- Carries a robot arm and joins the two yokes of a magnetic base; 200 a year.
- Datum: plate centre, X along the yokes.
- Arm foot, 190 mm across: four M8 on a 170 mm circle at 45°, 8 mm dowels at (10, ±60).
- Yoke ledges lie underneath, with M8 threads at X = 0 and ±132.5, Y = ±74.5. Their 8 mm dowels at X = ±66.25, same Y, stand 16 mm proud.
- Ledges start at Y = ±60, beyond X = ±108 at ±52. Heels at X = ±72 to ±108 reach in to Y = ±25.
- Yoke walls at Y = ±88.3 rise 18 mm above the ledges, under the arm's foot.
- Accessories: M8 at X = ±95 and ±166, Y = ±67.5; M4 at (±170.5, ±13.5).
- At 22,072 N breakaway, each yoke's three screws share 31 kN.
- Two people lift the 30 kg base by this piece.

The arm's foot is wider than the space between the yoke walls, so the plate has to stand above them. At 19 mm it clears their 18 mm by 1 mm, and the foot bears on the plate alone. That thickness also gives the M8 threads more than two diameters of length.

I mill it from 25 mm 6061-T6 plate in two set-ups and anodise it. Steel would weigh nearly three times as much in something people carry.

Two slots of 98 x 40 mm take the hands, and a 90 mm square window saves 0.4 kg. All three stay clear of the ledges and heels, and their rims are rounded to 3 mm.

The yoke screws' heads sink into 8.5 mm recesses, since the foot covers some of them. Their holes are only 8.4 mm, which leaves 64 mm² under each head's 12.3 mm bearing face: 31 kN / 3 / 64 = 161 MPa if they share evenly. Tightening at 20 N m already presses harder, with about 12.5 kN or 195 MPa; 6061-T6 yields at about 276. For each yoke one dowel enters a round hole and the other a slot along X, so pin spacing may vary.

The model, in CadQuery:

```python
"""Mounting plate. The origin is the centre of its underside, +Z toward the arm."""

import cadquery as cq
from math import cos, radians, sin

LENGTH = 376
LEAD_IN, EDGE_BREAK = 0.5, 0.3  # at dowel holes and round the plate's top; round its underside and at the screw recesses
PIN_SLIP = 0.02
REAM_STOCK = 0.2
COUNTERBORE = {6: (6.6, 11, 6.5), 8: (9, 14, 8.5)}  # hole, recess and its depth for ISO 4762 heads
PLATE_W, PLATE_T, PLATE_CORNER = 176, 19, 1
EDGE_R = 3
WINDOW, WINDOW_R = 90, 5
GRIP_X, GRIP_W, GRIP_L = 132, 40, 98
ARM_PCD, ARM_DOWEL_D = 170, 8  # arm flange: 4 x M8 on PCD 170, two 8 H7 dowel holes 120 apart
ARM_BOLTS = [(ARM_PCD / 2 * cos(radians(a)), ARM_PCD / 2 * sin(radians(a))) for a in (45, 135, 225, 315)]
ARM_DOWELS = [(10, y) for y in (60, -60)]
ACCESSORY_M8 = [(s * x, y) for y in (67.5, -67.5) for x in (166, 95) for s in (-1, 1)]
ACCESSORY_M4 = [(x, y) for x in (-170.5, 170.5) for y in (-13.5, 13.5)]
JOINT_Y, JOINT_PITCH = 74.5, 132.5
JOINT_SCREWS = [(k * JOINT_PITCH, JOINT_Y) for k in (-1, 0, 1)]
JOINT_DOWELS = [(k * JOINT_PITCH / 2, JOINT_Y) for k in (-1, 1)]
JOINT_DOWEL_D = 8
JOINT_SLOT_L, JOINT_SLOT_DEPTH = 9.5, 17  # in the underside, for each yoke's second dowel
JOINT_HOLE = 8.4  # ISO 273 fine, for the widest seat under the heads


def both_sides(points):
    return [(x, s * y) for s in (1, -1) for x, y in points]


def at_slot(edge):
    """Whether an edge belongs to the mouth of a dowel slot."""
    x, y = JOINT_DOWELS[1]
    c = edge.Center()
    return abs(c.x - x) < JOINT_SLOT_L and abs(abs(c.y) - y) < JOINT_DOWEL_D


window = (
    cq.Workplane("XY")
    .rect(WINDOW, WINDOW)
    .extrude(PLATE_T)
    .edges("|Z")
    .fillet(WINDOW_R)
)

plate = (
    cq.Workplane("XY")
    .box(LENGTH, PLATE_W, PLATE_T, centered=(True, True, False))
    .edges("|Z")
    .fillet(PLATE_CORNER)
    .faces(">Z")
    .edges()
    .chamfer(LEAD_IN)
    .faces("<Z")
    .edges()
    .chamfer(EDGE_BREAK)
    .cut(window)
    .pushPoints([(-GRIP_X, 0), (GRIP_X, 0)])
    .slot2D(GRIP_L, GRIP_W, 90)
    .cutThruAll()
)

# rounded rims of the window and the grips, on both faces
plate = (
    plate.faces("<Z or >Z")
    .edges(cq.selectors.BoxSelector((-160, -60, -1), (160, 60, PLATE_T + 1)))
    .fillet(EDGE_R)
)

plate = (
    plate.faces(">Z")
    .workplane(origin=(0, 0, 0))
    .pushPoints(ARM_BOLTS + ACCESSORY_M8)
    .hole(8)
    .pushPoints(ACCESSORY_M4)
    .hole(4)
    .pushPoints(ARM_DOWELS)
    .cskHole(ARM_DOWEL_D, ARM_DOWEL_D + 2 * LEAD_IN, 90)
    .pushPoints(both_sides(JOINT_SCREWS))
    .cboreHole(JOINT_HOLE, COUNTERBORE[8][1], COUNTERBORE[8][2])
    .faces(">Z")
    .edges("%CIRCLE")
    .filter(lambda e: abs(e.radius() - COUNTERBORE[8][1] / 2) < 1e-3)
    .chamfer(EDGE_BREAK)
)

# The second dowel of a pair along X holds across their line only. A round pilot hole runs on through the piece.
plate = (
    plate.faces("<Z")
    .workplane(origin=(0, 0, 0))
    .pushPoints(both_sides(JOINT_DOWELS[:1]))
    .cskHole(JOINT_DOWEL_D, JOINT_DOWEL_D + 2 * LEAD_IN, 90)
    .pushPoints(both_sides(JOINT_DOWELS[1:]))
    .slot2D(JOINT_SLOT_L, JOINT_DOWEL_D + PIN_SLIP)
    .cutBlind(-JOINT_SLOT_DEPTH)
    .pushPoints(both_sides(JOINT_DOWELS[1:]))
    .hole(JOINT_DOWEL_D - REAM_STOCK)
    .faces("<Z")
    .edges()
    .filter(at_slot)
    .chamfer(LEAD_IN)
)

result = plate
```
